A salvage boat tows with a wire noose on a swinging frame. This is the frame's side member opposite the servo; 60 a year. Origin at the pivot, x along the root, y across it, in mm. "Out" is the inner face's distance from the frame's centre plane.

- Pivot: flanged ball bearing 4 x 8 x 3, pressed in; 22 out.
- Root cross bar: M4 screw at x 51, y 0; 22 out.
- Two tip bars: M4 screws at (177.9, 21.1) and (223.7, -1.3); 59.4 out.
- Noose eye: M3 screw at (261.4, -19.7); 59.4 out.
- For the first 45 from the pivot it runs in a slot 6.5 wide, centred 23.25 out. A fixed cheek stands 26 out.
- Load: 10 N of tow, at worst all on this side; 0.2 kg may hang at the tip.
- Pond water; in full view.

All the fixings lie on two parallel planes 37.4 apart, so one strip with two opposite 25° bends reaches them. It is laser-cut from 2.5 mm aluminium 5052, which bends well and resists fresh water, then tumbled and polished.

The strip is 25 wide. If it took the whole tow alone, the offset would bend it by 10 × 37.4 = 374 N mm. Across the bearing hole 17 of width remains, so the stress is 374 / 17.7 = 21 MPa, which is low for this alloy.

The first bend is 67 from the pivot, beyond the slot and the root bar. In the slot the plate has 2 free on each side, and 1.5 to the cheek. The tip portion turns down by 26° to line up the last three holes.

The bearing seat is bored to 7.99 after bending, for a light press. Screw holes are 4.5 and 3.4. The root end is rounded about the pivot, and the tip's corners have a radius of 5.

The part in CadQuery (millimetres):

```python
"""Idler plate. The root's outer face lies on z = 0 and its inner face on z = 2.5; out is -z."""

import math
import cadquery as cq

SHEET, BEND_R, BEND_K = 2.5, 2.5, 0.38
IDLER_D = 8
IDLER_SEAT = IDLER_D - 0.01  # a light press; the bearing's flange, on the outer face, stops it inward, and the shoulder of its pin, which stands in the cheek, stops it outward
FRAME_W, ROOT_L, MIDDLE_L, MIDDLE_RISE, FOLD = 25, 67, 80, 36, 25
TIP_L, TIP_ANGLE, TIP_BARS, TIP_EYE = 133, -26, (34, 85), 127
ROOT_BAR = 51
SIGHT_HOLE = 38
CLEAR = {3: 3.4, 4: 4.5}  # clearance holes


def sin(degrees):
    return math.sin(math.radians(degrees))


def cos(degrees):
    return math.cos(math.radians(degrees))


def bend_allowance(angle):
    return math.radians(abs(angle)) * (BEND_R + BEND_K * SHEET)


def hinge_height(angle):
    return SHEET + BEND_R if angle > 0 else -BEND_R


def flange_place(bends):
    """Where the flat lies beyond these bends, each (x of the bend line, angle), counted outward from x = 0."""
    place = cq.Location((0, 0, 0))
    for x, angle in bends:
        zone, z = bend_allowance(angle), hinge_height(angle)
        start = x - zone / 2
        place = (
            place
            * cq.Location((start, 0, z))
            * cq.Location((0, 0, 0), (0, 1, 0), -angle)
            * cq.Location((-start - zone, 0, -z))
        )
    return place


def bend(x, angle, y, width):
    """The bent strip at the bend line x, centred on y, with its near end on the bench."""
    z = hinge_height(angle)
    return (
        cq.Workplane("YZ", origin=(x - bend_allowance(angle) / 2, 0, 0))
        .moveTo(y, SHEET / 2)
        .rect(width, SHEET)
        .revolve(abs(angle), (0, z), (-math.copysign(1, angle), z))
        .val()
    )


KNEE_FLAT = ROOT_L + MIDDLE_L / cos(FOLD)
BENDS = [(ROOT_L, -FOLD), (KNEE_FLAT, FOLD)]


def on_tip(along, across=0):
    """A point of the frame plate's tip, on the blank."""
    return (
        KNEE_FLAT + along * cos(TIP_ANGLE) - across * sin(TIP_ANGLE),
        MIDDLE_RISE + along * sin(TIP_ANGLE) + across * cos(TIP_ANGLE),
    )


zone, half = bend_allowance(FOLD) / 2, FRAME_W / 2
knee = half / cos(TIP_ANGLE)
middle_place, tip_place = flange_place(BENDS[:1]), flange_place(BENDS)

root = (
    cq.Workplane("XY")
    .moveTo(0, -half)
    .lineTo(ROOT_L - zone, -half)
    .lineTo(ROOT_L - zone, half)
    .lineTo(0, half)
    .threePointArc((-half, 0), (0, -half))
    .close()
    .extrude(SHEET)
    .pushPoints([(0, 0)])
    .circle(IDLER_SEAT / 2)
    .cutThruAll()
    .pushPoints([(SIGHT_HOLE, 0)])
    .circle(3 / 2)
    .cutThruAll()
    .pushPoints([(ROOT_BAR, 0)])
    .circle(CLEAR[4] / 2)
    .cutThruAll()
)

middle = (
    cq.Workplane(cq.Plane(middle_place))
    .polyline([
        (ROOT_L + zone, -half),
        (KNEE_FLAT - zone, MIDDLE_RISE - knee),
        (KNEE_FLAT - zone, MIDDLE_RISE + knee),
        (ROOT_L + zone, half),
    ])
    .close()
    .extrude(SHEET)
)

tip = (
    cq.Workplane(cq.Plane(tip_place))
    .polyline([
        (KNEE_FLAT + zone, MIDDLE_RISE - knee),
        on_tip(TIP_L, -half),
        on_tip(TIP_L, half),
        (KNEE_FLAT + zone, MIDDLE_RISE + knee),
    ])
    .close()
    .extrude(SHEET)
    .edges("|Z")
    .edges("not <X")
    .fillet(5)
    .pushPoints([on_tip(at) for at in TIP_BARS])
    .circle(CLEAR[4] / 2)
    .cutThruAll()
    .pushPoints([on_tip(TIP_EYE)])
    .circle(CLEAR[3] / 2)
    .cutThruAll()
)

result = (
    root
    .union(bend(*BENDS[0], 0, FRAME_W))
    .union(middle)
    .union(bend(*BENDS[1], MIDDLE_RISE, 2 * knee).moved(middle_place))
    .union(tip)
)
```
